Design the rod that carries a solenoid's push out to the link of a ball-chipping wedge. Distances are from the nose of the steel plunger, forward positive, at rest.

The plunger is 25 mm wide and 4 mm thick. Its nose has a slot 7.1 mm wide and 13 mm deep with 1.6 mm corner radii, and cross holes for 1.5 mm spring pins 3 and 10 mm behind the nose. The rod slides through a guide 7.4 × 4.4 mm whose front face is at 35.5 mm. The link is 2.5 mm thick and 4 mm wide, and turns on a 2 mm pin, 6 mm long, at 34.3 mm.

The stroke is 25 mm. The coil pushes with up to 190 N, and the link leans up to 20° downward, with a sharper blow when the wedge meets the ball. Keep it light and non-magnetic. Six a year.

At full stroke the link's pin is 23.8 mm beyond the guide. If the full lean came there, it would turn 190 N into 69 N upward and bend the rod with 1.6 N m. A 7 × 4 mm section would then see 88 MPa. I choose 7075-T6, several times stronger than that, because the blow on the ball will be higher and still has to be tested.

At rest the pin sits inside the guide, so the fork can't be wider than the rod. It is a slot 2.7 mm wide and 6 mm deep, leaving 2.15 mm cheeks. The pin is pressed in a 1.98 mm hole, and the link turns on it.

At the back, the full section fills the plunger's slot and bears on its floor. The push goes face to face, and the two spring pins hold the rod level and draw it back. The whole piece is milled, 49.5 mm long.

CAD program (FreeCAD, mm):

```python
"""Chip pusher. The origin is on the axis at the plunger's nose, and forward is -y."""

import math
import FreeCAD as App
import Part
from FreeCAD import Vector

CLEARANCE = 3
WELL_FLOOR = 1.2
LEAD_IN = 0.3
PLUNGER_T = 4
PLUNGER_Y = -3
PUSHER_W = 7
TENON_L = 13
TENON_CORNER = 1.6
CROSS_PIN_D = 1.5
CROSS_PIN_YS = (3, 10)
FORMER_PLAY = 0.2
FORMER_WALL = 0.8
WINDING_T = 3.4  # five layers of 0.65 over the enamel, and the tape
BORE_H = PLUNGER_T + 2 * FORMER_PLAY
TUBE_H = BORE_H + 2 * FORMER_WALL
COIL_H = TUBE_H + 2 * WINDING_T
COIL_PAD_T = 0.4
CHIP_Z = CLEARANCE + WELL_FLOOR + COIL_PAD_T + COIL_H / 2
PIVOT_Y = -63
PIVOT_Z = 26.5
WEDGE_REST = 20
LUG_U = 19.5
LUG_DEPTH = 5.4
EYE_R = 2.2
LINK_L = 14
LINK_PIN_D = 2
FORK_GAP = 2.7
FORK_DEPTH = 6


def plain(at, along, d, depth):
    return Part.makeCylinder(d / 2, depth, at, along)


def led_in(at, along, d, depth):
    lead = Part.makeCone(d / 2 + LEAD_IN, d / 2 - LEAD_IN, 2 * LEAD_IN, at, along)
    return plain(at, along, d, depth).fuse(lead)


WEDGE_PLACE = App.Placement(Vector(0, PIVOT_Y, PIVOT_Z), App.Rotation(Vector(1, 0, 0), 90 + WEDGE_REST))
LUG_AT = WEDGE_PLACE.multVec(Vector(0, -LUG_U, -LUG_DEPTH))
FORK_AT = Vector(0, LUG_AT.y + math.sqrt(LINK_L ** 2 - (LUG_AT.z - CHIP_Z) ** 2), CHIP_Z)
CHIP_TIP = FORK_AT.y - EYE_R - PLUNGER_Y
TENON_HOLES = [plain(Vector(-PUSHER_W / 2, y, 0), Vector(1, 0, 0), CROSS_PIN_D, PUSHER_W) for y in CROSS_PIN_YS]
FORK_HOLE = led_in(Vector(-PUSHER_W / 2, FORK_AT.y - PLUNGER_Y, 0), Vector(1, 0, 0), LINK_PIN_D - 0.02, PUSHER_W)


def chip_outline():
    z = -PLUNGER_T / 2
    w = PUSHER_W / 2
    g = FORK_GAP / 2
    c = TENON_CORNER
    root = CHIP_TIP + FORK_DEPTH
    k = c * (1 - math.sqrt(0.5))  # from the square corner to the middle of its arc, in x and in y

    fork_left = Vector(-g, root - g, z)
    fork_right = Vector(g, root - g, z)
    right = Vector(w, TENON_L - c, z)
    end_right = Vector(w - c, TENON_L, z)
    end_left = Vector(-w + c, TENON_L, z)
    left = Vector(-w, TENON_L - c, z)

    edges = Part.makePolygon([left, Vector(-w, CHIP_TIP, z), Vector(-g, CHIP_TIP, z), fork_left]).Edges
    edges.append(Part.Arc(fork_left, Vector(0, root, z), fork_right).toShape())
    edges += Part.makePolygon([fork_right, Vector(g, CHIP_TIP, z), Vector(w, CHIP_TIP, z), right]).Edges
    edges.append(Part.Arc(right, Vector(w - k, TENON_L - k, z), end_right).toShape())
    edges.append(Part.LineSegment(end_right, end_left).toShape())
    edges.append(Part.Arc(end_left, Vector(-w + k, TENON_L - k, z), left).toShape())
    return Part.Face(Part.Wire(edges))


p = chip_outline().extrude(Vector(0, 0, PLUNGER_T))
for hole in [*TENON_HOLES, FORK_HOLE]:
    p = p.cut(hole)

result = p.removeSplitter()
Part.show(result)
```
